On the cam shaft of a tool magazine, something must hold a bevel gear 50 mm from the end face of a barrel cam, and let the fitter set the tooth mesh, which closes as the gear moves toward the cam. The shaft is 19.98 mm in diameter; measured from the cam's face, a 6 mm wide key standing 2.5 mm above the shaft starts at 29 mm and runs on into the gear, and the shaft is pushed through from the cam's side with its keys fitted. The cam's thrust of 383 N passes through this part; the gear's face offers a flat 46 mm across, a pinion turns above with its end 23.9 mm from the shaft's axis, all runs in grease, and 300 a year are wanted.

It is a plain distance ring under a light load, so I turn it from S235 and leave it bare in the grease.

The length is 50.5 mm between square faces. The fitter faces it to set the mesh: each 0.1 mm taken off brings the gear 0.1 mm nearer the cam. Soft steel makes that a short job on the lathe. But facing can only close the mesh: a ring made at 50 mm would have no spare length, and a pair that came out tight could not be eased. So the ring is made 0.5 mm over the gear's 50 mm. The fitter takes off 0.5 mm for a pair that meshes at its nominal place, and less for a tight one. The shim behind the bearing beyond the gear, nominally 0.5 mm thick, is chosen afterwards and gives that room.

The bore is 20 mm, an easy slide on the shaft. A keyway 6 mm wide and 2.8 mm deep runs the full length, because the gear's key slides through it at assembly and stays partly inside.

The outside is 32 mm. That leaves 3.2 mm of wall over the keyway and 7.9 mm of air to the pinion. The faces have about 470 mm² of contact, so the thrust gives 383 / 470 = 0.8 MPa.

CAD program (FreeCAD, mm):

```python
"""Cam spacer."""

import FreeCAD as App
import Part
from FreeCAD import Vector

GEAR_FRONT = 76
CAM_HALF = 26
SEAT_D = 20
CAM_KEY = (6, 32, 3.5, 2.8)
FACING = 0.5  # spare length, so that a tight mesh can be eased
CAM_SPACER = (32, SEAT_D, GEAR_FRONT - CAM_HALF + FACING)  # faced at assembly to set the mesh; the gear's key slides through it


def tube(outside, bore, length):
    return Part.makeCylinder(outside / 2, length).cut(Part.makeCylinder(bore / 2, length))


def hub_keyway(d, key):
    return Part.makeBox(d / 2 + key[3], key[0], 400, Vector(0, -key[0] / 2, -200))


spacer = tube(*CAM_SPACER).cut(hub_keyway(SEAT_D, CAM_KEY))

result = spacer
Part.show(result)
```
